For a drone motor, a shaft that joins rotor, bearings and propeller. All heights start at the motor's mounting face.

Two ball bearings with 4 mm bores sit at 2.2 to 5.2 mm and 8.1 to 11.1 mm; their inner rings are 5.5 mm outside. The fixed tube round them, 9.6 mm across, ends at 11.1 mm. The rotor's aluminium hub has a 5.6 mm bore from 12.4 to 15 mm and goes on from above. On it stands a propeller 6.5 mm high with a 5.1 mm bore, then an M5 lock nut 6.7 mm high. From below, an M2 screw with a washer holds the shaft; an O-ring of 0.8 mm cord lies between washer and lower bearing.

Thrust pulls upward with 9 N, torque peaks at 0.089 N m, and speed reaches 51,000 rpm. The depot must be able to push the shaft out of its bearings. Dusty sets, no rain, 20,000 a year.

Bearings and rotor hub must share one axis at 51,000 rpm, so journal and hub seat are ground true to each other after turning and hardening. Stainless 420 hardens and resists damp hands and dust.

The journal is 4 mm and slides through both bearings. A 5.4 mm step rests on the upper inner ring without touching the outer one. Above it a 7.5 mm collar, 0.4 mm clear of the tube, carries the hub. The seat is 5.63 mm for 0.03 mm of press, and the 5 mm part above passes the hub's bore freely.

The top ends at 29.7 mm, 1.5 mm beyond the nut, so the locking insert grips full thread. The tip has a 2.2 mm hole, 6 mm deep.

The lower end at 1.55 mm leaves 0.65 mm for the O-ring, which is squeezed by 0.15 mm. Its M2 hole, drill point included, ends just below the upper bearing, so the journal is solid there, where side loads bend it most. The torque passes from the hub straight into the propeller above it.

The part in FreeCAD (millimetres):

```python
"""Motor shaft."""

import FreeCAD as App
import Part
from FreeCAD import Vector

M2 = 2
M2_CORE = 1.6
TAP_RUNOUT = 1.5
BASE_H = 11.1
BEARING_BORE = 4
JOURNAL_D = BEARING_BORE
BELL_ROOF_Z = 12.4
BELL_Z1 = 15
SHAFT_D = 5
SHAFT_Z0 = 1.55
SHAFT_Z1 = 29.7
SHAFT_HOLLOW_D, SHAFT_HOLLOW_L = 2.2, 6
SHAFT_SEAT_D, SHAFT_PRESS, SHAFT_SEAT_Z1 = 5.6, 0.03, BELL_Z1 - 0.1  # the thread passes freely through the bell
COLLAR_D, COLLAR_T, SHAFT_STEP_D, SHAFT_TAP = 7.5, 0.9, 5.4, 4.5
LEAD_IN = 0.3


def turned(points):
    """A solid of revolution about z from (radius, z) corners."""
    corners = [Vector(r, 0, z) for r, z in points]
    face = Part.Face(Part.makePolygon(corners + corners[:1]))
    revolved = face.revolve(Vector(0, 0, 0), Vector(0, 0, 1), 360)
    return Part.makeSolid(revolved.Shells[0])


def tapped_hole(depth):
    """A blind M2 hole from z = 0 down, with the tap's run-out and the drill's point."""
    drilled = depth + TAP_RUNOUT
    return turned([(0, 0), (M2 / 2, 0), (M2 / 2, -depth), (M2_CORE / 2, -depth), (M2_CORE / 2, -drilled), (0, -drilled - 0.3 * M2_CORE)])


journal, press, thread = JOURNAL_D / 2, (SHAFT_SEAT_D + SHAFT_PRESS) / 2, SHAFT_D / 2
shaft = turned([(0, SHAFT_Z0), (journal - LEAD_IN, SHAFT_Z0), (journal, SHAFT_Z0 + LEAD_IN), (journal, BASE_H), (SHAFT_STEP_D / 2, BASE_H), (SHAFT_STEP_D / 2, BELL_ROOF_Z - COLLAR_T),
                (COLLAR_D / 2, BELL_ROOF_Z - COLLAR_T), (COLLAR_D / 2, BELL_ROOF_Z), (press, BELL_ROOF_Z), (press, SHAFT_SEAT_Z1 - LEAD_IN), (thread, SHAFT_SEAT_Z1),
                (thread, SHAFT_Z1 - 0.5), (thread - 0.5, SHAFT_Z1), (0, SHAFT_Z1)])

tap = tapped_hole(SHAFT_TAP)
tap.Placement = App.Placement(Vector(0, 0, SHAFT_Z0), App.Rotation(Vector(1, 0, 0), 180))
shaft = shaft.cut(tap)

hollow, floor = SHAFT_HOLLOW_D / 2, SHAFT_Z1 - SHAFT_HOLLOW_L
shaft = shaft.cut(turned([(0, SHAFT_Z1), (hollow, SHAFT_Z1), (hollow, floor), (0, floor - 0.3 * SHAFT_HOLLOW_D)]))

result = shaft
Part.show(result)
```
